This part closes the base of a tall, narrow bench mixer from below, carries its feet and electronics, and must add at least 1.5 kg low down. The opening is 172 × 265 mm. From its centre, x across and y to the rear, the frame offers M4 threads at x ±74, y ±75, each up to 0.5 mm out of place because the frame is welded. Four feet take M4 screws from below at ±72.5, ±115. From above come a circuit board on M3 screws at x ±43, y −28 and 38, and a relay on M4 screws at x −17.8 and 29.8, y −62, which sheds 2 W into this part. Both carry 110 V mains and hands can touch this part, so an earth wire comes to an M4 × 10 weld stud on its top at x 35, y 72. The screws of feet, board and relay reach 4.4 to 5 mm in. The feet bear the 5.7 kg machine plus 60 N. Spills can reach the underside. Yearly need: 3,000.

Weight, heat and threads all ask for thickness, so one flat steel plate does the three jobs. At 171 × 264 × 4.76 mm it weighs 171 × 264 × 4.76 × 7.85 / 10⁶ = 1.7 kg. A thin cover would need separate ballast and ten nuts.

It is laser-cut from S235, then drilled, tapped and zinc plated against spills. The M4 holes get nearly seven turns of thread, so feet and relay screw straight in, as does the board with M3. The earth stud is a bought part and not in the model; it is welded on after plating, at a spot ground free of zinc.

The plate is 0.5 mm smaller than the opening on every side. The four frame holes are 5.2 mm for M4 screws, which gives 0.6 mm of shift each way, enough for threads that sit 0.5 mm out. The corners have a 3 mm radius. The relay's seat is left plain and flat, so that its base can lie on it with thermal paste.

The model, in FreeCAD:

```python
"""Bottom plate."""

import FreeCAD as App
import Part
from FreeCAD import Vector

BASE_W = 175
BASE_D = 268
SHEET = 1.52
FOOT_PITCH = (145, 230)
PLATE_T, PLATE_PLAY, PLATE_R, PLATE_HOLE = 4.76, 0.5, 3, 5.2  # thick, as ballast and heat sink
RAIL_HOLE = 12
RAIL_PITCH = 150
POWER_PITCH = (86, 66)
POWER_Y = 5
RELAY_AT = (6, -62)
RELAY_PITCH = 47.6
SCREW = 4
INSIDE_X = BASE_W / 2 - SHEET
PLATE = (BASE_W - 2 * (SHEET + PLATE_PLAY), BASE_D - 2 * (SHEET + PLATE_PLAY))
PLATE_PITCH = (2 * (INSIDE_X - RAIL_HOLE), RAIL_PITCH)
RELAY_SCREWS = [(RELAY_AT[0] + end * RELAY_PITCH / 2, RELAY_AT[1]) for end in (-1, 1)]


def corners(pitch):
    return [(x * pitch[0] / 2, y * pitch[1] / 2) for x, y in ((-1, -1), (1, -1), (1, 1), (-1, 1))]


def holes(points, radius):
    return [Part.makeCylinder(radius, PLATE_T + 2, Vector(x, y, -1)) for x, y in points]


plate = Part.makeBox(PLATE[0], PLATE[1], PLATE_T, Vector(-PLATE[0] / 2, -PLATE[1] / 2, 0))
plate = plate.makeFillet(PLATE_R, [e for e in plate.Edges if e.BoundBox.ZLength > PLATE_T / 2])
plate = plate.cut(
    holes(corners(PLATE_PITCH), PLATE_HOLE / 2)
    + holes(corners(FOOT_PITCH) + RELAY_SCREWS, SCREW / 2)
    + holes([(x, y + POWER_Y) for x, y in corners(POWER_PITCH)], 1.5)  # M3
)

result = plate
Part.show(result)
```
